Above each wheel of a 10 t rail cart, a rib ties the bearing pad to the deck and to the inner web of the hollow side beam. The wheel turns partly inside the rib's space.

Heights are from the wheel's axis, widths from the wheel's middle plane:
- pad, top face: 115.2 up; it has an opening 110 wide for the wheel
- deck, underside: 450.5 up
- beam webs, inner faces: 120 to each side
- wheel: 50 to each side, largest radius 170

The wheel load comes up through the pad, half on each side of the wheel: 43 kN running, 72 kN when another wheel leaves the rail. The wheel must never touch. Long welds run under the deck in the beam's top corners. 240 a year.

Load has to pass the wheel on both sides, so the rib becomes an arch with two legs on the pad. It is laser cut from 9.53 S235 plate and welded in.

The opening is 110 wide, in line with the pad's, which leaves 5 beside the wheel. Its top is 182 above the axis, 12 clear of the flange. The two inner corners have a 10 radius, because a sharp corner there would start a crack.

Each leg is 65 wide. At 72 kN it carries 36,000/(65 x 9.53) = 58 MPa, even if the webs take nothing directly from the pad. The feet stay square to give the full width for welding. Only the top corners are cut off, by 20, to let the long welds under the deck pass.

The model, in OpenSCAD:

```openscad
// Wheel rib. y = 0 is 170 below the wheel's axis, at the lowest point of the wheel's flange; x = 0 is the wheel's middle plane.

$fn = 96;

PLATE = 9.53;
FLANGE_D = 340;
AXLE_Z = FLANGE_D / 2;
DECK_Z = 630;
UNDER_DECK = DECK_Z - PLATE;
BEAM_HALF = 120;  // each box beam is twice this inside, astride its wheels
PAD_T = 24;
PAD_RISE = 90;
SHIM_T = 1.21;
PAD_Z = AXLE_Z + PAD_RISE + SHIM_T;
PAD_WINDOW = [304, 110];  // for the wheel
WINDOW_R = 10;
WHEEL_ARCH_Z = 352;
RIB_SNIPE = 20;
eps = 0.01;

low = PAD_Z + PAD_T;
half = PAD_WINDOW[1] / 2;

// A rib across a box beam; its sniped corners clear the long welds and vent the cells.
module rib_outline() {
    polygon([
        [BEAM_HALF, low],
        [BEAM_HALF, UNDER_DECK - RIB_SNIPE],
        [BEAM_HALF - RIB_SNIPE, UNDER_DECK],
        [-BEAM_HALF + RIB_SNIPE, UNDER_DECK],
        [-BEAM_HALF, UNDER_DECK - RIB_SNIPE],
        [-BEAM_HALF, low]
    ]);
}

// The opening over the wheel, rounded at its upper corners.
module wheel_arch() {
    hull() {
        for (side = [-1, 1])
            translate([side * (half - WINDOW_R), WHEEL_ARCH_Z - WINDOW_R])
                circle(r = WINDOW_R);
        translate([-half, low - eps])
            square([2 * half, eps]);
    }
}

linear_extrude(height = PLATE)
    difference() {
        rib_outline();
        wheel_arch();
    }
```
